Closing the output end of a small robot gear unit takes a ring that is both half of a bearing race and the home of a seal. Zero is the rollers' plane, positive toward the open air.
- Rollers: 4.5 mm diameter, 4 mm of line contact, tilted 45 degrees in turn, on a 35 mm circle. The bearing's equivalent load is 8.1 kN.
- Mating race half: flat at zero, 55 mm outside. An assembly sleeve lines up the two outsides.
- Four M2 screws come through that half on a 49 mm circle, 90 degrees apart, and reach 3.5 mm in.
- Twelve M3 cap screws with 5.5 mm heads, on the same circle between them, clamp everything from the air side.
- O-ring at zero: 42.5 mm bore, 0.8 mm cord.
- Lip seal 31 x 40 x 4 mm, its outer face at 9.2 mm; the output face is at 9.5 mm.
- Inner race: 34.7 mm across.
- 3,000 a year; hosed down in use.

The ring needs a hard raceway and sound M2 threads in one piece. Case-hardened 16MnCr5 gives both, where a ring hardened through would be brittle in such small threads. It is turned from tube, drilled, grooved, hardened on the raceway and ground.

16MnCr5 is not stainless: hosing would rust a bare outside and collar, and the rust could creep in under the seal. So the last step is thin dense chrome, 3 µm all over, which a raceway can carry. The ring is then baked, below its tempering heat, to drive the hydrogen out of the hard case. The ground sizes allow for the chrome, by 0.003 mm square to each surface, the sloping raceway and the flat face at zero included; on a straight diameter that makes 0.006 mm. The model below is the ring as ground; the sizes in this text are those of the finished ring, unless they are called ground. The M2 threads lose at most 0.012 mm of their play, which is 0.019 mm or more with standard screws.

The outside is ground to 54.994 mm and chromed to 55 mm, since the sleeve centres it there and no pilot is needed. The body is 5 mm thick, which gives the M2 screws their full 3.5 mm of entry.

Beyond it a 42 mm collar holds the seal. The M3 heads reach in to 43.5 mm across, so the collar clears them by 0.75 mm and keeps a 1 mm wall around the 40 mm seat. The seat's floor is at 4.9 mm, which leaves 0.3 mm under the seal for the tolerance of its width.

The O-ring groove is 0.6 mm deep, a squeeze of a quarter. It lies between raceway and screws, so the screw holes stay outside the sealed space.

The model, in CadQuery:

```python
"""End ring. The outer half of the outer race, with the collar for the lip seal. Its ground outside centres it on the other half. Origin: the roller plane."""

import math
import cadquery as cq

EDGE = 0.4  # chamfer on edges that a hand meets
SEAM_EDGE = 0.3  # chamfer at the seams and on pilots
FINE_EDGE = 0.2
CORNER_R = 0.2  # inside corners
CHROME = 0.003  # thin dense chrome, put on last: the ring is drawn as ground, this far back from its finished faces
BODY_D = 55
SCREW_PCD, SCREW_PLACES = 49, 16
BODY_ANGLES = [k * 360 / SCREW_PLACES for k in range(SCREW_PLACES) if k % 4]
RACE_ANGLES = [k * 360 / SCREW_PLACES for k in range(SCREW_PLACES) if not k % 4]
BODY_HOLE = 3.4
RACE_M = 2
END_W = 5
COLLAR_D, COLLAR_H = 42, 3.8
ROLLER_D = 4.5
ROLLER_PCD = 35
VEE = ROLLER_D / math.sqrt(2)  # from a roller's centre to each corner of the square raceway
RING_GAP = 0.3  # radial, between the inner and the outer race
OUTER_BORE = ROLLER_PCD + RING_GAP
VEE_HALF_W = VEE - RING_GAP / 2
VEE_BACK = CHROME * (math.sqrt(2) - 1)  # moves the ends of the sloping raceway, so that it too lies back by the chrome, square to itself
RELIEF_W = 0.4  # grease grooves at the tips of the vees
OUTER_VEE_D, OUTER_RELIEF_D = ROLLER_PCD + 2 * VEE - RELIEF_W, 41.5
RACE_RING_SEAL_D = 42.5  # bore of the O-ring between the race halves
RACE_GROOVE_W = 1.1
RACE_GROOVE_DEPTH = 0.6
SEAL_OD = 40
SEAL_W = 4
SEAL_PROUD = 0.4  # the press tool stops on the output face and leaves the seal 0.3 behind it, whatever its width
SEAL_ROOM = 0.3  # under the seal, for the tolerance of its width as DIN 3760 asks
SEAL_FACE = END_W + COLLAR_H + SEAL_PROUD  # from the roller plane
SEAL_SEAT = SEAL_FACE - SEAL_W - SEAL_ROOM


def polar(radius, angle):
    return radius * math.cos(math.radians(angle)), radius * math.sin(math.radians(angle))


def on_circle(diameter, angles):
    return [polar(diameter / 2, angle) for angle in angles]


def corner(d, z, c=0, r=0):
    """A corner of a turned outline, at diameter d and height z, with a chamfer c or a radius r."""
    return d, z, c, r


def half_section(*corners):
    """The sketch that a turned piece is revolved from."""
    points = [(d / 2, z) for d, z, _, _ in corners]
    section = cq.Sketch().polygon(points + points[:1])
    for d, z, c, r in corners:
        vertex = cq.selectors.NearestToPointSelector((d / 2, z, 0))
        if c:
            section = section.reset().vertices(vertex).chamfer(c)
        if r:
            section = section.reset().vertices(vertex).fillet(r)
    return section.reset()


section = half_section(
    corner(OUTER_RELIEF_D + 2 * CHROME, CHROME),
    corner(BODY_D - 2 * CHROME, CHROME, c=SEAM_EDGE),
    corner(BODY_D - 2 * CHROME, END_W - CHROME, c=EDGE),
    corner(COLLAR_D - 2 * CHROME, END_W - CHROME, r=CORNER_R),
    corner(COLLAR_D - 2 * CHROME, END_W + COLLAR_H - CHROME, c=SEAM_EDGE),
    corner(SEAL_OD + 2 * CHROME, END_W + COLLAR_H - CHROME, c=SEAM_EDGE),
    corner(SEAL_OD + 2 * CHROME, SEAL_SEAT - CHROME, r=CORNER_R),
    corner(OUTER_BORE + 2 * CHROME, SEAL_SEAT - CHROME, c=FINE_EDGE),
    corner(OUTER_BORE + 2 * CHROME, VEE_HALF_W + VEE_BACK),
    corner(OUTER_VEE_D + 2 * VEE_BACK, RELIEF_W / 2 + CHROME),
    corner(OUTER_RELIEF_D + 2 * CHROME, RELIEF_W / 2 + CHROME, r=CORNER_R / 2),
)
ring = cq.Workplane("XZ").placeSketch(section).revolve(360, (0, 0), (0, 1))

groove = (
    cq.Workplane("XY")
    .circle(RACE_RING_SEAL_D / 2 + RACE_GROOVE_W)
    .circle(RACE_RING_SEAL_D / 2)
    .extrude(RACE_GROOVE_DEPTH + CHROME)  # its sides and the holes have room for the chrome
)
body_holes = cq.Workplane("XY").pushPoints(on_circle(SCREW_PCD, BODY_ANGLES)).circle(BODY_HOLE / 2).extrude(END_W)
race_holes = cq.Workplane("XY").pushPoints(on_circle(SCREW_PCD, RACE_ANGLES)).circle(RACE_M / 2).extrude(END_W)

result = ring.cut(groove).cut(body_holes).cut(race_holes)
```
